- Bottom plate of a welded box behind the main web of a folding machine's lower beam. The box must resist both bending and twist.
- Datum: the web's rear face, and the middle of the machine's length.
- End flanges: inner faces 3304 mm apart.
- Standing on the part: a back plate from 125 to 140 mm behind the datum; ribs 40 mm thick at ±1350 mm and 15 mm thick at ±450 mm.
- Load: 135 kN pressing down, spread over 3100 mm, about 150 mm in front of the datum. The beam is held at its ends.
- A shaft turns inside the box; nothing is bolted to this plate.
- One per machine, 60 a year.

The load acts well in front of the web, so the beam twists as well as sags. A plate that closes the box at the bottom helps against both: it is the lower flange in bending, and it completes the closed section that resists twist.

I use S355 flat bar, 150 x 25 mm, sawn to 3304 mm so that it fits between the end flanges. Bar of this width needs no lengthwise cutting.

The plate runs from the web to 10 mm beyond the back plate. That ledge carries the outside fillet weld, which can be laid after the box is shut.

It has no holes and no machined faces, because nothing is bolted to it. It is welded in, stress relieved with the beam and painted.

CAD program (FreeCAD, mm):

```python
"""Lower beam floor.

The web's rear face lies on y = 150, and the middle of the machine's length on x = 0.
y runs to the rear, z up from the workshop floor.
"""

import FreeCAD as App
import Part
from FreeCAD import Vector

PLATE_IN = 1682
WEB_REAR = 150
BOX_REAR = 290
BOX_FOOT = 450
DECK_T = 25
WELD_LAND = 10  # plates stand out so far for their fillets
FLANGE_T = 30
BOX_HALF = PLATE_IN - FLANGE_T

result = Part.makeBox(
    2 * BOX_HALF,
    BOX_REAR + WELD_LAND - WEB_REAR,
    DECK_T,
    Vector(-BOX_HALF, WEB_REAR, BOX_FOOT),
)
Part.show(result)
```
